- Joins a satellite receiver to the top of a thin mast on a survey drone.
- The receiver is a disc 50 mm across that weighs 32 g. Its underside is flat over a 42 mm circle, and it is stuck on with double-sided tape, so that it can be peeled off and changed.
- It also holds a compass, so nothing magnetic may sit near it, and the arrow on the receiver must stand square to a flat on the fitting at the mast's foot.
- The mast is a tube 4 mm outside and 3 mm inside. Its end is flush with the receiver's underside, and the receiver's lead runs down inside it.
- The joint to the mast is glued and must hold the receiver square to it.
- Outdoors, with dew and rotor vibration.
- 120 a year.

Steel is out beside a compass, so the seat is turned from 6061 bar and anodised against dew. It is a round piece with one bore, which suits a lathe at this number. A round seat gives the compass no heading, so mast, seat and receiver are joined in a jig that holds the arrow square to the flat.

A disc 24 across and 1.5 thick stays well inside the flat of the receiver and offers about 435 mm² for the tape. Under it a hub, 7 across and 6.5 long, lengthens the grip on the mast to 8 mm in all. That holds the receiver square and gives the mast joint about 93 mm² of glued surface.

The bore is 4.1, which leaves a thin film of glue round the 4 mm tube. It runs right through, so the mast can end flush with the top face and its lead enters the receiver directly. A 0.3 mm chamfer at each mouth lets the tube in without scraping off the glue.

The model, in CadQuery:

```python
"""Puck seat."""

import cadquery as cq

LEAD_IN = 0.3  # the chamfer at a bore's mouth
MAST_D = 4
MAST_SOCKET = MAST_D + 0.1
SEAT_HUB, SEAT_DISC = (7, 6.5), (24, 1.5)


def turned(outline):
    """A solid of revolution about z from its (radius, z) corners."""
    return cq.Workplane("XZ").polyline(outline).close().revolve(360, (0, 0, 0), (0, 1, 0))


def bored(d, top, bottom):
    """The corners of a through bore from top to bottom, with a lead-in at each mouth."""
    return [(d / 2 + LEAD_IN, top), (d / 2, top - LEAD_IN), (d / 2, bottom + LEAD_IN), (d / 2 + LEAD_IN, bottom)]


def puck_seat_outline():
    (hub, long), (disc, high) = SEAT_HUB, SEAT_DISC
    return [(hub / 2 - 0.3, -long), (hub / 2, 0.3 - long), (hub / 2, 0), (disc / 2, 0), (disc / 2, high)]


result = turned(puck_seat_outline() + bored(MAST_SOCKET, SEAT_DISC[1], -SEAT_HUB[1]))
```
